This part is the backbone of a small pneumatic gripper: it hangs from a coupling, holds a horizontal 5 mm cross rod at right angles to its own axis, and guides a 5 mm linear ball bush. Measured up from the cross rod's axis, the bush runs between 7.7 and 27.4 mm, and the coupling's 5 mm bore grips from 28.7 to 38.2 mm. Two jaws on the cross rod close to 4.5 mm either side of the upright axis, with 8 mm free in front and 6 mm behind; about 3 N of tool and work hangs up to 30 mm off the axis, indoors, and 3,000 are needed a year.

Balls run on the upright, so it must be hard and ground. I use C45 key steel, 8 × 7 mm, which already has the block's section: the 7 mm side leaves 1 mm to each jaw. The stem is turned to 5 mm, induction-hardened and ground. Its bending stress is only 90 N·mm / 12.3 mm³ = 7 MPa.

The block reaches from 6 mm above the cross rod's axis to 10 mm below. A 0.8 mm slit runs from the rod's bore down to the bottom, and an M3 screw 5 mm below that axis closes it. The clamp flexes mainly in the 1.5 mm walls beside the bore. A separate stem would have to be pressed into the 3.5 mm left above the bore, with only 1 mm of block on either side of it. That seat is too short and thin to trust, so both are one piece.

A 0.5 mm fillet eases the stem's root, still clear of the bush at its lowest. The top is chamfered to enter the coupling.

CAD program (build123d, mm):

```python
"""Stem and block. The ball bush's guide, and under it the slit clamp for the cross rod; origin on the rod's axis."""

from build123d import *

BREAK = 0.3
M3 = 3
M3_CLEAR = 3.4
SLIT = 0.8
SHAFT_D = 5
BLOCK_W, BLOCK_TOP, BLOCK_BOTTOM, BLOCK_SCREW_Z, BLOCK_EDGE_R = 7, 6, -10, -5, 0.3
BLOCK_T, STEM_FILLET = 8, 0.5
STEM_FREE = 21.2  # from the block to the coupling
STEM_CLAMPED = 11  # inside the coupling: 1.5 of recess, then 9.5 in its bore
STEM_TOP = BLOCK_TOP + STEM_FREE + STEM_CLAMPED
ON_BASE = (Align.CENTER, Align.CENTER, Align.MIN)
UNDER_TOP = (Align.CENTER, Align.CENTER, Align.MAX)


def turned(*points):
    """Half section (radius, z) of a round piece."""
    with BuildSketch(Plane.XZ) as half:
        Polygon(*points, align=None)
    return half.sketch


def bore(d, length, mouth=BREAK):
    """Cutter from z = 0 down: a bore with its lead-in."""
    r = d / 2
    with BuildPart(mode=Mode.PRIVATE) as cutter:
        revolve(turned((0, 0), (r + mouth, 0), (r, -mouth), (r, -length), (0, -length)), Axis.Z)
    return cutter.part


def round_edges(part, d):
    return part.edges().filter_by(GeomType.CIRCLE).filter_by(lambda e: abs(2 * e.radius - d) < 1e-4)


with BuildPart() as stem:
    with BuildSketch(Plane.XY.offset(BLOCK_BOTTOM)):
        RectangleRounded(BLOCK_W, BLOCK_T, BLOCK_EDGE_R)
    extrude(amount=BLOCK_TOP - BLOCK_BOTTOM)
    Cylinder(SHAFT_D / 2, STEM_TOP, align=ON_BASE)
    fillet(round_edges(stem, SHAFT_D).sort_by(Axis.Z)[0], STEM_FILLET)
    chamfer(round_edges(stem, SHAFT_D).sort_by(Axis.Z)[-1], BREAK)
    with Locations(Plane.YZ.offset(BLOCK_W / 2)):
        add(bore(SHAFT_D, BLOCK_W), mode=Mode.SUBTRACT)
    for d, way in ((M3_CLEAR, 1), (M3, -1)):
        with BuildSketch(Plane.XZ):
            with Locations((0, BLOCK_SCREW_Z)):
                Circle(d / 2)
        extrude(amount=way * BLOCK_T / 2, mode=Mode.SUBTRACT)
    Box(BLOCK_W, SLIT, -BLOCK_BOTTOM, align=UNDER_TOP, mode=Mode.SUBTRACT)

result = stem.part
```
